- The top of a robot's bridge has an open channel with bolt access holes in its floor. This cover closes it, and must come off again without marks on the top.
- Channel, measured from the top face: mouth 60 mm wide between lips 2 mm thick; below them, grooves 2 mm high that reach 32.8 mm from the middle; floor 4 mm down.
- Length between the end plates: 550 mm. With one plate off, the channel is open at that end.
- Load: a hand laid on it.
- Two upright ducts on the same robot, 375 mm long, have the same mouth and also need covers.
- 200 bridges a year.

To leave no marks on top, the cover slides in from the end and is held by its edges.

- **Process:** extruded 6063, sawn to length and powder-coated. The two ducts can use the same section, so one die serves 200 x (0.55 + 2 x 0.375) = 260 m a year.
- **Section:** a 2 mm plate, drawn flush with the bridge's top, with a tongue under each edge that reaches out below the lip. It can't lift, and no fastener shows.
- **Play:** 0.6 mm at each side, and 0.3 mm above and below the tongues. The powder takes 0.07 mm on each coated face, and the rest lets a long strip slide freely.
- **Support:** with the strip drawn flush, the feet under the edges end 0.3 mm above the channel's floor. Its own weight lays it on that floor, so its top sits up to 0.3 mm below the bridge's, and the floor takes the load of a hand.
- **Length:** 549.4 mm, which leaves 0.6 mm between the end plates.

CAD program (FreeCAD, mm):

```python
"""Beam strip."""

import math

import FreeCAD as App
import Part
from FreeCAD import Vector

BASE_W = 500
COLUMN_T = 30
STRIP_W, STRIP_T, STRIP_GROOVE, STRIP_PLAY = 60, 2, 2.8, 0.6  # cover strip of beam and columns
END_PLATE_T = 5
BEAM_L = BASE_W + 2 * COLUMN_T - 2 * END_PLATE_T


def outline(corners):
    """A flat shape through square corners (u, v) or (u, v, radius)."""
    points = [Vector(c[0], c[1], 0) for c in corners]
    radii = [c[2] if len(c) == 3 else 0 for c in corners]
    edges = []
    for i, (point, radius) in enumerate(zip(points, radii)):
        following = (i + 1) % len(points)
        back = (points[i - 1] - point).normalize()
        ahead = (points[following] - point).normalize()
        start, end = point + back * radius, point + ahead * radius
        if radius:
            middle = point + (back + ahead) * (radius * (1 - math.sqrt(0.5)))
            edges.append(Part.Arc(start, middle, end).toShape())
        edges.append(Part.LineSegment(end, points[following] - ahead * radii[following]).toShape())
    return Part.Face(Part.Wire(edges))


def both_sides(half):
    """Corners on the side of +u, followed by their mirror images."""
    return half + [(-c[0], *c[1:]) for c in reversed(half)]


def strip_section():
    """Flush on top, with a tongue under each edge."""
    edge, top, low = STRIP_W / 2 - STRIP_PLAY, -STRIP_T - STRIP_PLAY / 2, -2 * STRIP_T + STRIP_PLAY / 2
    tip = edge + STRIP_GROOVE
    return outline(both_sides([(edge, 0, 0.5), (edge, top), (tip, top, 0.5), (tip, low, 0.5), (edge - STRIP_T, low, 0.5), (edge - STRIP_T, -STRIP_T, 0.5)]))


BEAM_STRIP_L = BEAM_L - STRIP_PLAY
length = BEAM_STRIP_L

result = strip_section().extrude(Vector(0, 0, length))
Part.show(result)
```
